A laboratory reactor has a collar plate round the well where vials go in. The plate lies in a shallow pocket in the plastic roof, and solvent spilt there must not reach the electrics through the roof's openings.

Datum: the well's axis, x to the rear, mm.

- Gap to seal: 2 high, between the pocket's floor and the collar.
- Pocket: nose of radius 91.4 about (-4, 0), sides closing in to y = ±81.4 at a straight rear edge, x = 77.4.
- The collar touches the floor inside radius 67.5; the roof's central opening has radius 66.
- Passing through, to be sealed: 2.9 screws at (-80, 0), (60, -55) and (60, 40); 6 pins at (64.1, -37) and (-6.4, 73.7); a 16 pillar at (64, -70).
- Two screw heads, 7.6 across, at (-36.5, ±63.2), stand in 10 mm recesses in the collar.
- 300 a year.

The joint is flat and lightly loaded, and its outline is odd, so I cut it by laser from self-adhesive closed-cell foam. That needs no tool for 300 a year, and closed cells do not soak up a spill. The foam is soft EPDM, because neoprene or PVC would give off hydrogen chloride under the laser. Alcohols and acetone hardly touch it, but toluene, hexane and dichloromethane swell it, so a gasket that these have reached must be replaced.

The foam is 3 mm thick and is squeezed by a third in the 2 mm gap. The outline keeps 0.4 mm inside the pocket's wall.

Whatever passes through must be gripped, so those holes are undersized: 2.6 for the screws, 5.6 for the pins and 15.6 for the pillar.

The central opening is 136 mm, which clears the collar's land by 0.5 mm a side, so the land still seats hard. The two screw heads get 11 mm holes. These just break into the central opening, which does no harm: an unbroken band of foam lies outside them.

The model, in CadQuery:

```python
"""Collar gasket. It lies on the floor of the collar's pocket, and seals round the hatch, which is the roof's central opening, and round the screws, pins and pillar"""

from math import cos, radians, sin
import cadquery as cq


def polar(radius, angle):
    return radius * cos(radians(angle)), radius * sin(radians(angle))


COLLAR_R = 91
COLLAR_END = (77, 81)
COLLAR_SCREWS = [(-80, 0), (60, -55), (60, 40)]
FOAM_T = 3
FOAM_GRIP = 0.4
COLLAR_LAND = 67.5
PILLARS = [(64, -70), (64, 104)]
HATCH_SCREWS = [polar(73, angle) for angle in (120, 240)]
HANDLER_PINS = [polar(74, angle) for angle in (-30, 95)]  # the two 6 mm pins


def rods(starts, d, length):
    return cq.Workplane("XY").pushPoints(starts).circle(d / 2).extrude(length)


def collar_plan():
    x, y = polar(COLLAR_R, 135)
    return (
        cq.Workplane("XY")
        .moveTo(-4 - COLLAR_R, 0)
        .threePointArc((-4 + x, y), (-4, COLLAR_R))
        .tangentArcPoint(COLLAR_END, relative=False)
        .lineTo(COLLAR_END[0], 0)
        .mirrorX()
    )


PILLAR_R = 8

gasket = (
    collar_plan()
    .extrude(FOAM_T)
    .cut(rods([(0, 0)], 2 * COLLAR_LAND + 1, FOAM_T))
    .cut(rods(HATCH_SCREWS, 11, FOAM_T))
    .cut(rods(COLLAR_SCREWS, 3 - FOAM_GRIP, FOAM_T))
    .cut(rods(HANDLER_PINS, 6 - FOAM_GRIP, FOAM_T))
    .cut(rods(PILLARS[:1], 2 * PILLAR_R - FOAM_GRIP, FOAM_T))
)

result = gasket
```
